- Bracket between a drone's front bulkhead and its floating sensor plate. It also takes the front screws of the antenna mast.
- Datum: bulkhead face y 0, deck underside z 0, centreline x 0; y forward, mm.
- M4 screws come through the bulkhead at x ±22, z -9 and -69.
- Four rubber isolators, 10 mm across and 10 mm long with 6 mm M4 studs, carry the plate on the same pattern. The plate's back is at y 37; it needs at least 2 mm to move.
- Mast screws, M3, come down through the deck at (±14, 13) and pull up to 75 N each.
- An M12 plug stands 30 mm out of the bulkhead at x -14, z -43; its lead turns to starboard and needs a loop of slack.
- The bulkhead is 108 mm wide and reaches z -89.
- Load: 1.2 kg of sensors, centred about 50 mm ahead of the plate, at 2 g.
- 40 a year, outdoors.

The bracket has to surround a plug and its cable, so it is a hollow channel, printed in nylon powder. The deck closes its top. The floor is 2 mm thick and the slanted side walls 1.85 mm, and the width tapers from 92 mm at the bulkhead to 64 mm at the front.

Four 10 mm posts run straight from bulkhead to isolators, with an M4 insert in each end. Webs of 2 mm tie them to the side walls. At 2 g the sensors weigh 24 N, about 90 mm from the bulkhead: 2.1 N m, or 18 N a screw over the 60 mm pattern.

The posts stop at y 27 but the walls run on to y 34. That shelters most of each isolator and leaves the plate 3 mm of movement.

A cross beam, 3 mm thick and 26 mm deep, lies right under the mast screws and takes their pull to both walls. Below it the middle stays open for the plug and its loop.

CAD program (CadQuery, mm):

```python
"""Nose frame. Drawn in the aircraft's coordinates: the bulkhead face lies at y 375, the deck underside at z 165."""

import cadquery as cq

M3_INSERT = 4
M4_INSERT = 5
INSERT_BOSS = 8.5
DECK_Z = 165
SKIN = 2
BOSS_Z = 158.5
NOSE_Y = 375
BEAM_T = 3
BEAM_H = 26
MAST_SCREWS = [(14, 347), (14, 388)]
PAYLOAD_Y = 412
PAYLOAD_W = 64
PAYLOAD_Z = (85, 214)
PAYLOAD_SCREWS = [(x, z) for z in (96, 156) for x in (-22, 22)]
FRAME_ROOT_W = 92
FRAME_FRONT = 409
ISOLATOR_D, ISOLATOR_L = 10, 10  # the plate floats on four
ISOLATOR_Y = PAYLOAD_Y - ISOLATOR_L
PACK_W = 100


def both(points):
    """Points on the starboard side, and their mirror images."""
    return [(side * x, *rest) for x, *rest in points for side in (-1, 1)]


def across(y):
    """The plane across the fuselage at y, with x and z as its axes."""
    return cq.Workplane("XZ", origin=(0, y, 0))


def holes(points, z, d, depth):
    """Holes down from z."""
    return cq.Workplane("XY", origin=(0, 0, z)).pushPoints(points).circle(d / 2).extrude(-depth)


def mast_beam(y):
    return cq.Workplane("XY").box(2 * PACK_W, BEAM_T, BEAM_H).translate((0, y, DECK_Z - BEAM_H / 2))


def taper(wall=0):
    height = DECK_Z - PAYLOAD_Z[0] - wall
    return (
        across(NOSE_Y)
        .center(0, DECK_Z - height / 2)
        .rect(FRAME_ROOT_W - 2 * wall, height)
        .workplane(offset=NOSE_Y - FRAME_FRONT)
        .rect(PAYLOAD_W - 2 * wall, height)
        .loft(ruled=True)
    )


isolator_bosses = (
    across(NOSE_Y).pushPoints(PAYLOAD_SCREWS).circle(ISOLATOR_D / 2).extrude(NOSE_Y - ISOLATOR_Y)
)
webs = (
    across(NOSE_Y)
    .pushPoints([(2 * x, z) for x, z in PAYLOAD_SCREWS])
    .rect(2 * PAYLOAD_SCREWS[1][0], SKIN)
    .extrude(NOSE_Y - ISOLATOR_Y)
)
room = (
    taper(SKIN)
    .cut(isolator_bosses)
    .cut(webs)
    .cut(mast_beam(MAST_SCREWS[1][1]))
    .cut(holes(both(MAST_SCREWS[1:]), DECK_Z, INSERT_BOSS, DECK_Z - BOSS_Z + SKIN))
)

part = taper().cut(room)
for y, depth in ((NOSE_Y, -8), (ISOLATOR_Y, 8)):
    part = part.cut(across(y).pushPoints(PAYLOAD_SCREWS).circle(M4_INSERT / 2).extrude(depth))
part = part.cut(holes(both(MAST_SCREWS[1:]), DECK_Z, M3_INSERT, DECK_Z - BOSS_Z))

result = part
```
